- Fixed beside a folding arm's hinge, it lands on a stop when the arm opens and receives the lock pin.
- Datum: hinge axis; u out along the arm, v toward the lug's side, z along the hinge, mm.
- Arm end: flat side at v 12.5, u −11 to 12. It has M2.5 threads at u 6, z ±5, and two 2.5 mm dowels standing 3 proud at z 0, u 6 and −4.5.
- Stop face: a plane 20 from the hinge axis; its normal points 55° from u toward v.
- Lock pin: 5.95 mm, square to that plane, centred at u −7.4, v 29.6, z 0. It enters by 5.
- Decks above and below, 26 apart.
- Load: 140 N across the pin, on the side toward the arm.
- One shape for left and right arms; 400 a year.

The lug turns a flat on the arm into a stop face at an angle to it, so it is a small wedge milled from 7075-T6. The outline is cut first. The pin's eye is then reamed with the piece tilted in soft jaws, so that it stands square to the stop face.

The landing face is 13 mm long and 16 mm high, well inside the 26 mm between the decks. The eye is 6.1 mm, giving the pin 0.15 mm of clearance, and 6 mm deep, so the tip does not bottom. It sits off centre: about 5 mm of metal stands on the side the pin pushes, and 2 mm on the other.

A 3 mm tab takes the two screws. Dowels carry the sideways force, so the screws only clamp. Their holes are 2.55 mm, and the lug slips on and can be replaced. Everything is symmetrical about z 0, so it can be turned over for the other hand.

The part in build123d (millimetres):

```python
"""Lock lug. In the arm's frame, from the hinge's axis: x is u and y is minus v, so the lug lies on the -y side. Its face lands on the lock block, whose pin enters it."""

from build123d import *

PIVOT_X, PIVOT_Y = 44, 117  # the arms' hinges
ARM_SWEEP = 35
BLOCK_Y = 137
TUBE_D = 25
ROOT_BACK = 11
ROOT_HUB = 12
LUG_H, LUG_T, LUG_SCREW_U, LUG_SCREW_Z = 16, 3, 6, 5
LUG_DOWEL_US = (LUG_SCREW_U, -4.5)
LUG_DOWEL_HOLE = 2.55  # the lug slips over the two dowels that its root grips
LOCK_X = 21
LOCK_BITE = 5
LOCK_EYE = 6.1
CLEAR = {2.5: 2.9, 3: 3.4}
DOWN = (Align.CENTER, Align.CENTER, Align.MAX)
Y = Vector(0, 1, 0)
Z = Vector(0, 0, 1)


def at(x, y, z, out=Z):
    """A place on a face; out points away from the material."""
    return Location(Plane((x, y, z), z_dir=out))


def bore(d, depth):
    Cylinder(d / 2, depth, align=DOWN, mode=Mode.SUBTRACT)


def outline(points, r=0):
    area = sum(a[0] * b[1] - a[1] * b[0] for a, b in zip(points, points[1:] + points[:1]))
    with BuildSketch() as s:
        Polygon(*(points if area > 0 else points[::-1]), align=None)
        if r:
            fillet(s.vertices(), r)
    return s.sketch


def on_arm(x, y):  # from the body's directions, about the open front right arm's hinge
    v = Vector(x, y).rotate(Axis.Z, ARM_SWEEP)
    return v.X, v.Y

face, pin, seat = PIVOT_Y - BLOCK_Y, LOCK_X - PIVOT_X, -TUBE_D / 2
with BuildPart() as p:
    with BuildSketch() as s:
        add(outline([(ROOT_HUB - 1, seat), (ROOT_HUB - 1, seat - LUG_T), (-1, seat - LUG_T), on_arm(pin + 8, face), on_arm(pin - 5, face),
                     on_arm(pin - 5, face + 8), (-ROOT_BACK, seat)]))
        fillet(s.vertices().sort_by_distance((-1, seat - LUG_T, 0))[0], 3.2)
    extrude(amount=LUG_H / 2, both=True)
    with Locations([at(LUG_SCREW_U, seat - LUG_T, side * LUG_SCREW_Z, -Y) for side in (1, -1)]):
        bore(CLEAR[2.5], LUG_T)
    with Locations(at(*on_arm(pin, face), 0, on_arm(0, -1))):
        bore(LOCK_EYE, LOCK_BITE + 1)
    with Locations([at(u, seat, 0, Y) for u in LUG_DOWEL_US]):
        bore(LUG_DOWEL_HOLE, LUG_T + 1)

result = p.part
```
